Central structure of an indoor quadrotor with swinging arms; five a year. Datum: centre of the underside, y forward, mm.

- Four servos, output up, axes at (±52, ±52), tabs at z 27. Cases are 11.6 wide and 20 deep below the tabs. Along the diagonal they reach 17.8 inward and 5.8 outward; tab screws are 20 inward and 8 outward. The lead leaves the outer end, 17 below the tabs.
- Under each servo an arm turns on an M3 screw and bears on the underside: 5.2 N lift at 100 radius, 115 N in landing.
- Each arm carries a damping pad, whose felt face stands 11.5 from the axis and rubs round the servo's seat, squeezed by 0.5.
- Battery 35 × 72 × 25, from behind, front end at y 26, strapped. It lies on two pads, 28 × 12 × 1, glued to the floor at y −34 and 16.
- Deck at z 30: M3 at (±26, −37), (±31, ±29).
- Computer bracket below: M3 at (±27, −11), (±27, 25).
- Regulator board ahead, back face at y 43.5: small screws at x 20, z 9 and x −20, z 23.
- Motor and servo leads need tying points.

Pockets, bay and bosses in one piece, five times a year, mean printing. I choose ABS, printed standing on its floor, and give the side windows and air tunnels sloping tops so that they need no support.

The tub has 1.8 mm walls and a 2 mm floor. The walls rise to z 30, so the deck closes a box that resists twist. Each servo stands in a round seat of 12 mm radius, in a pocket with 0.2 mm of play a side. As the servo goes in, its lead passes just where the outer tab screw wants material, so a 4.8 mm slot runs down that end, with a window for a separate nut under 2.5 mm lips. The lead then passes round the pivot's boss and out through the floor.

The battery bay is 37.4 mm wide, which allows for a swollen pack, and has a chamfered mouth. All M3 screws go into brass inserts, since bare ABS threads wear with repeated repair. The floor window is cross-braced to keep its shear stiffness.

CAD program (CadQuery, mm):

```python
"""Body. Tub with the battery bay down its middle and a servo seat on each diagonal; the deck closes it into a box.
The underside is drawn at z = 40, so heights here are 40 more than in the brief."""

import math

import cadquery as cq

PIVOT_HALF = 52                                # half the distance between two arm pivots
CORNER = {1: (-1, 1), 2: (1, 1), 3: (1, -1), 4: (-1, -1)}
ZERO_HEADING = {1: 90, 2: 0, 3: 270, 4: 180}   # where each arm points at a fold angle of 0
HIGH = (1, 3)
INSERT_D = 4
INSERT_HOLE_DEPTH = 6.5
PILOT_D, PILOT_DEPTH = 1.7, 8.5                # for 2.2 mm thread-forming screws
LEAD_IN, MOUTH = 0.4, 0.3                      # chamfers at the servo pockets, and at the insert holes
BODY_W, BODY_L, BODY_BOTTOM, BODY_TOP = 70, 82, 40, 67
WALL, FLOOR = 1.8, 2
CORNER_CUT = 69                                # x + y along the cut corners of the tub and the deck
SEAT_R, SEAT_W, SEAT_LENGTH = 12, 15.6, 34     # round servo seat and its outrigger
SERVO_PLAY = 0.2
LEAD_PORT = (6, 10.5)                          # under each servo, wide enough for its plug
LEAD_SLOT, LEAD_WELL_R, LEAD_WELL_TOP = 4.8, 10.6, 55   # the servo's grommet and lead go down the outer end of its pocket
TAB_NUT_W, TAB_NUT_H, TAB_NUT_PLAY, SEAT_LIP = 8.8, 6, 0.2, 2.5   # bridges that slot under the seat's lips
TUNNEL_W, TUNNEL_TOP = 10.5, 58                # gabled air way from each servo pocket into the tub
BAY_PLAY, BAY_MOUTH = 1.2, 1                   # room for a pack that is 1 mm over size and has swollen, and its lead-in
COLUMN_D = 7.6
DECK_COLUMNS = [(side * x, y) for side in (-1, 1) for x, y in ((26, -37), (31, -29), (31, 29))]   # in the walls, at the outriggers' roots
BRACKET_BOSSES = [(x, y) for x in (-27, 27) for y in (-11, 25)]
WALL_WINDOW, WALL_WINDOW_Y, WALL_WINDOW_Z = (20, 13), -10, 57
BAY_LOW, BAY_RIB = (-33, 20), 4                                  # between these the bay walls are low ribs
STRAP_Z = 56
STRAP_SLOT = 1.6
FLOOR_WINDOW, FLOOR_SLOT, WINDOW_R, BRACE_W = (30, 34), (28, 7), 4, 4
BUNDLE_Y = 14.5
BUNDLE_Z = 52
BUNDLE_W = 11
ANCHOR_X, ANCHOR_Z = -25, 48                   # where the motor's leads are tied to each outrigger
DECK_BOTTOM = 70
BOSS_D = 5.5
TIE_SLOT = (3.5, 1.5)
SERVO_L = 23.6
SERVO_W = 11.6
SERVO_BELOW = 20
SERVO_MIDDLE = (SERVO_W - SERVO_L) / 2         # middle of the case, from the output
TAB_PITCH = 28
TAB_HOLES = [(SERVO_MIDDLE + side * TAB_PITCH / 2, 0) for side in (-1, 1)]
BATTERY_W = 35
BATTERY_L = 72
BATTERY_REAR = -46
BATTERY_EDGE_R = 2.5
GRIP_PAD_Y = (-34, 16)
BAY_HALF, BAY_FRONT = BATTERY_W / 2 + BAY_PLAY, BATTERY_REAR + BATTERY_L
REGULATOR_Z = 56
REGULATOR_STANDOFF = 2.5
REGULATOR_HOLES, REGULATOR_PILOT = [(-20, -7), (20, 7)], 5.5
PHASE_D = 1.5
POCKET_END = SERVO_W / 2 + SERVO_PLAY
LEAD_PORT_X = SERVO_MIDDLE - SERVO_L / 2 - SERVO_PLAY + LEAD_PORT[0] / 2
REGULATOR_PLACE = cq.Plane((0, BODY_L / 2 + REGULATOR_STANDOFF, REGULATOR_Z), (-1, 0, 0), (0, 1, 0))
UP = (True, True, False)


def level(z, x=0, y=0):
    return cq.Workplane("XY", origin=(x, y, z))


def seat_place(n):
    """On pivot n, with x pointing outward along the body's diagonal."""
    return cq.Location((CORNER[n][0] * PIVOT_HALF, CORNER[n][1] * PIVOT_HALF, 0), (0, 0, ZERO_HEADING[n] + 45))


def at_seats(tool, seats=tuple(CORNER)):
    return cq.Workplane().newObject([shape.moved(seat_place(n)) for n in seats for shape in tool.vals()])


def outer_side(n):
    """The side of arm n that its leads run on."""
    return 1 if n in HIGH else -1


def anchor_slots(n):
    """On the flank of outrigger n that the motor's leads pass."""
    slots = (
        level(ANCHOR_Z, ANCHOR_X, outer_side(n) * SEAT_W / 2)
        .rarray(3 * PHASE_D + TIE_SLOT[1], 1, 2, 1)
        .box(TIE_SLOT[1], SEAT_W - TUNNEL_W + 1, TIE_SLOT[0])
    )
    return at_seats(slots, [n])


def cut_corners(z, height, width, length, radius, cut=CORNER_CUT):
    """A block whose four corners clear the servos."""
    return (
        level(z).rect(width, length).extrude(height)
        .intersect(level(z).polygon(4, 2 * cut).extrude(height))
        .edges("|Z").fillet(radius)
    )


def braced_window(width, length, y):
    """Four openings round a diagonal cross, which keeps the panel stiff in shear."""
    window = level(BODY_BOTTOM, y=y).rect(width, length).extrude(FLOOR).edges("|Z").fillet(WINDOW_R)
    slope = math.degrees(math.atan2(length, width))
    for angle in (-slope, slope):
        brace = level(BODY_BOTTOM, y=y).slot2D(math.hypot(width, length) + BRACE_W, BRACE_W, angle).extrude(FLOOR)
        window = window.cut(brace)
    return window


def strap_band(thickness):
    """Round the bay's front stop, along its walls and tight round the battery's rear corners, which it centres."""
    half, rear, front = BAY_HALF + WALL, -BODY_L / 2, BAY_FRONT + WALL
    # Where the line from the bay wall's rear end touches the battery's rounded edge
    x, y = BATTERY_W / 2 - BATTERY_EDGE_R, BATTERY_REAR + BATTERY_EDGE_R
    angle = math.atan2(rear - y, half - x) - math.acos(BATTERY_EDGE_R / math.hypot(half - x, rear - y))
    touch_x, touch_y = x + BATTERY_EDGE_R * math.cos(angle), y + BATTERY_EDGE_R * math.sin(angle)
    inside = (
        level(STRAP_Z)
        .moveTo(-half, front)
        .lineTo(-half, rear)
        .lineTo(-touch_x, touch_y)
        .tangentArcPoint((-x, BATTERY_REAR), relative=False)
        .lineTo(x, BATTERY_REAR)
        .tangentArcPoint((touch_x, touch_y), relative=False)
        .lineTo(half, rear)
        .lineTo(half, front)
        .close()
        .val()
    )
    return level(STRAP_Z).add([inside.offset2D(thickness)[0], inside]).toPending().extrude(BODY_TOP)


def tab_nut_window(play):
    """Its sloping shoulders bear on the seat's lips, which thus print without support."""
    height = TAB_NUT_H + 2 * play
    return (
        level(BODY_TOP - SEAT_LIP - height, POCKET_END - LEAD_IN)
        .box(SEAT_R - POCKET_END + 1, TAB_NUT_W + 2 * play, height, centered=(False, True, False))
        .edges("|X and >Z").chamfer((TAB_NUT_W - LEAD_SLOT) / 2 + play)
    )


def lead_way():
    """The room in a seat for the servo's lead: a slot down the pocket's outer end, a well in which it turns, and a channel past the lower pivot's boss;
    with the window for the tab nut"""
    slot, well = LEAD_SLOT / 2, TAB_NUT_W / 2 + TAB_NUT_PLAY
    half = [(well, floor_top), (well, LEAD_WELL_TOP), (slot, LEAD_WELL_TOP + well - slot), (slot, BODY_TOP)]
    channel_height = BODY_TOP - SERVO_BELOW - floor_top
    channel = (
        level(floor_top)
        .center(0, POCKET_END / 2)
        .rect(2 * POCKET_END, POCKET_END)
        .extrude(channel_height)
        .cut(level(floor_top).circle(COLUMN_D / 2).extrude(channel_height))
    )
    return (
        cq.Workplane("YZ", origin=(COLUMN_D / 2, 0, 0))
        .polyline(half + [(-y, z) for y, z in reversed(half)])
        .close()
        .extrude(SEAT_R)
        .intersect(level(0).circle(LEAD_WELL_R).extrude(BODY_TOP))
        .union(channel)
        .union(tab_nut_window(TAB_NUT_PLAY))
    )


floor_top = BODY_BOTTOM + FLOOR
height = BODY_TOP - BODY_BOTTOM
seat = (
    level(BODY_BOTTOM).circle(SEAT_R).extrude(height)
    .union(level(BODY_BOTTOM, -SEAT_LENGTH).box(SEAT_LENGTH, SEAT_W, height, centered=(False, True, False)))
)
body = (
    level(BODY_BOTTOM)
    .box(BODY_W, BODY_L, height, centered=UP)
    .union(at_seats(seat))
    .edges("|Z")
    .filter(lambda e: math.hypot(e.Center().x, e.Center().y) < math.hypot(PIVOT_HALF, PIVOT_HALF))
    .fillet(3)
    .union(cut_corners(BODY_TOP, DECK_BOTTOM - BODY_TOP, BODY_W, BODY_L, 2, CORNER_CUT + WALL))
    .cut(cut_corners(floor_top, BODY_TOP, BODY_W - 2 * WALL, BODY_L - 2 * WALL, 2))
)

# the seats are hollow beside the servos
hollow = (
    level(floor_top).circle(SEAT_R - WALL).extrude(BODY_TOP)
    .cut(level(floor_top).rect(2 * SEAT_R, SEAT_W - 0.4).extrude(BODY_TOP))
)
body = body.cut(at_seats(hollow))

eaves = TUNNEL_TOP - TUNNEL_W / 2
tunnel = (
    cq.Workplane("YZ", origin=(SERVO_MIDDLE, 0, 0))
    .polyline([(-TUNNEL_W / 2, floor_top), (TUNNEL_W / 2, floor_top), (TUNNEL_W / 2, eaves), (0, TUNNEL_TOP), (-TUNNEL_W / 2, eaves)])
    .close()
    .extrude(-SERVO_L)
)
body = body.cut(at_seats(tunnel))

# Battery bay, open to the rear, with a stop at its front
bay_walls = (
    level(floor_top)
    .rarray(2 * BAY_HALF + WALL, 1, 2, 1)
    .rect(WALL, BODY_L - WALL)
    .extrude(DECK_BOTTOM - floor_top)
)
bay_stop = level(floor_top, y=BAY_FRONT + WALL / 2).rect(2 * BAY_HALF + WALL, WALL).extrude(DECK_BOTTOM - floor_top)
bay_mouth = (
    level(floor_top, y=-BODY_L / 2)
    .polyline([(-BAY_HALF - BAY_MOUTH, 0), (BAY_HALF + BAY_MOUTH, 0), (BAY_HALF, BAY_MOUTH), (-BAY_HALF, BAY_MOUTH)])
    .close()
    .extrude(BODY_TOP)
)
body = (
    body.union(bay_walls)
    .union(bay_stop)
    .cut(level(floor_top, y=-BODY_L / 2).rect(2 * BAY_HALF, 4 * WALL).extrude(BODY_TOP))
    .cut(bay_mouth)
)

# Lightening and air: windows in the sides and behind the regulator, low bay walls and holes in the floor
across = (
    level(WALL_WINDOW_Z, y=WALL_WINDOW_Y)
    .box(BODY_W + 2, *WALL_WINDOW)
    .edges("|X").chamfer(WALL_WINDOW[1] / 2 - 1)
)
ahead = (
    level(WALL_WINDOW_Z, y=BODY_L / 2)
    .box(WALL_WINDOW[0], BODY_W + 2, WALL_WINDOW[1])
    .edges("|Y").chamfer(WALL_WINDOW[1] / 2 - 1)
)
low_walls = (
    level(floor_top + BAY_RIB, y=(BAY_LOW[0] + BAY_LOW[1]) / 2)
    .box(2 * (BAY_HALF + WALL) + 1, BAY_LOW[1] - BAY_LOW[0], BODY_TOP, centered=UP)
)
body = (
    body.cut(across)
    .cut(ahead)
    .cut(low_walls)
    .cut(braced_window(*FLOOR_WINDOW, sum(GRIP_PAD_Y) / 2))
    .cut(level(BODY_BOTTOM, y=(BAY_FRONT + BODY_L / 2) / 2).slot2D(*FLOOR_SLOT).extrude(FLOOR))
)

# Slots for the battery strap and for the ties round the leads
bundle_slots = (
    level(BUNDLE_Z, y=BUNDLE_Y)
    .rarray(BODY_W, BUNDLE_W + TIE_SLOT[1], 2, 2)
    .box(3 * WALL, TIE_SLOT[1], TIE_SLOT[0])
)
body = body.cut(strap_band(STRAP_SLOT)).cut(bundle_slots)
for n in CORNER:
    body = body.cut(anchor_slots(n))

# Columns for the deck, bosses for the bracket and the regulator
insert_hole = (INSERT_D, INSERT_D + 2 * MOUTH, 90)
underside = cq.Workplane("YX", origin=(0, 0, BODY_BOTTOM))   # seen from below, with x along the body's y
body = (
    body.union(level(floor_top).pushPoints(DECK_COLUMNS).circle(COLUMN_D / 2).extrude(DECK_BOTTOM - floor_top))
    .union(level(BODY_BOTTOM).pushPoints(BRACKET_BOSSES).circle(COLUMN_D / 2).extrude(INSERT_HOLE_DEPTH + FLOOR))
    .copyWorkplane(underside)
    .pushPoints([(y, x) for x, y in BRACKET_BOSSES])
    .cskHole(*insert_hole, depth=INSERT_HOLE_DEPTH)
    .copyWorkplane(level(DECK_BOTTOM))
    .pushPoints(DECK_COLUMNS)
    .cskHole(*insert_hole, depth=INSERT_HOLE_DEPTH)
    .union(cq.Workplane(REGULATOR_PLACE).pushPoints(REGULATOR_HOLES).circle(BOSS_D / 2).extrude(-REGULATOR_PILOT - 1))
    .copyWorkplane(cq.Workplane(REGULATOR_PLACE))
    .pushPoints(REGULATOR_HOLES)
    .hole(PILOT_D, REGULATOR_PILOT)
)

# Servo pockets with their lead-ins, screw pilots and lead ports, and the inserts of the lower pivots
pocket = (SERVO_L + 2 * SERVO_PLAY, SERVO_W + 2 * SERVO_PLAY)
lead_in = (
    level(BODY_TOP, SERVO_MIDDLE)
    .rect(*[size + 2 * LEAD_IN for size in pocket])
    .workplane(offset=-LEAD_IN)
    .rect(*pocket)
    .loft()
)
lead_channel = (
    level(floor_top, LEAD_PORT_X)
    .box(-LEAD_PORT_X - COLUMN_D / 2 - 1, LEAD_PORT[1], BODY_TOP - floor_top, centered=(False, True, False))
)
body = (
    body.cut(at_seats(lead_in))
    .cut(at_seats(level(BODY_TOP, SERVO_MIDDLE).rect(*pocket).extrude(-SERVO_BELOW - SERVO_PLAY)))
    .cut(at_seats(level(BODY_TOP, LEAD_PORT_X).rect(*LEAD_PORT).extrude(-BODY_TOP)))
    .cut(at_seats(lead_channel))
    .cut(at_seats(level(BODY_TOP, *TAB_HOLES[0]).circle(PILOT_D / 2).extrude(-PILOT_DEPTH)))
    .cut(at_seats(lead_way()))
    .copyWorkplane(underside)
    .pushPoints([(y * PIVOT_HALF, x * PIVOT_HALF) for x, y in CORNER.values()])
    .cskHole(*insert_hole, depth=BODY_TOP - SERVO_BELOW - BODY_BOTTOM)
)

result = body
```
